When the carriage of an air slide reaches the end of its stroke, a metal button on it strikes a polyurethane bumper 3.8 mm across. Please design the button. Each carriage has one at each end, 3,000 a year in all.

From the carriage's steel end face: the hole is M2, threaded 2.9 mm deep and drilled 3.5 mm deep. It cannot go deeper, because a dowel slot lies 0.5 mm behind it. After the button is fitted, a cover 4 mm thick and a 0.9 mm scraper go over it, with a 3.7 mm hole. The button must stand proud of them, but by no more than 0.5 mm.

The knock is 200 N along the axis, repeated every stroke, and must not reach the thread. Fitting torque is 0.2 N m.

The knock goes through a shoulder, not the thread. A 3.5 mm head sits flat on the carriage round the M2 hole: 200 N on π/4 × (3.5² - 2²) = 6.5 mm² is 31 MPa. The thread only holds the button in place.

I turn it from 42CrMo4, harden and temper it to 32 to 36 HRC, then plate it with nickel. That is hard enough for a clamped shoulder and a face that meets only polyurethane. Much harder steel could take up hydrogen in plating and crack at the 1.5 mm neck, which the fitting torque keeps in tension. The head is 5.2 mm long, which puts it 0.3 mm beyond the scraper.

The shank is 2.6 mm long, so it cannot reach the bottom of the hole. A relief 0.9 mm long under the head lets the shoulder seat fully. A driver slot would spoil the striking face, so two flats, 3 mm across, take a thin spanner. They end 4 mm up and disappear inside the cover.

CAD program (build123d, mm):

```python
"""Stopper screw. z = 0 bears on the carriage block."""

from build123d import *

LEAD_IN, DEBURR = 0.3, 0.15  # chamfers at mouths, ends and edges
STOPPER_M = 2
STOPPER_D = 3.5
STOPPER_L = 5.2
STOPPER_SHANK, STOPPER_RELIEF, STOPPER_AF, STOPPER_FLATS = 2.6, (1.5, 0.9), 3, (0.8, 4)  # spanner flats inside the cover
ON_PLANE = (Align.CENTER, Align.CENTER, Align.MIN)


def half_section(corners):
    """Half of a round piece's section, from (diameter, z) corners."""
    with BuildSketch(Plane.XZ) as section:
        Polygon(*[(d / 2, z) for d, z in corners], align=None)
    return section.sketch


(neck, relief), c = STOPPER_RELIEF, LEAD_IN
with BuildPart() as screw:
    revolve(half_section([(0, -STOPPER_SHANK), (STOPPER_M - 2 * c, -STOPPER_SHANK), (STOPPER_M, c - STOPPER_SHANK), (STOPPER_M, -relief), (neck, -relief), (neck, 0),
                          (STOPPER_D, 0), (STOPPER_D, STOPPER_L - DEBURR), (STOPPER_D - 2 * DEBURR, STOPPER_L), (0, STOPPER_L)]), Axis.Z)
    with Locations(*[(0, side * (STOPPER_AF + 1) / 2, STOPPER_FLATS[0]) for side in (-1, 1)]):
        Box(STOPPER_D, 1, STOPPER_FLATS[1] - STOPPER_FLATS[0], align=ON_PLANE, mode=Mode.SUBTRACT)

result = screw.part
```
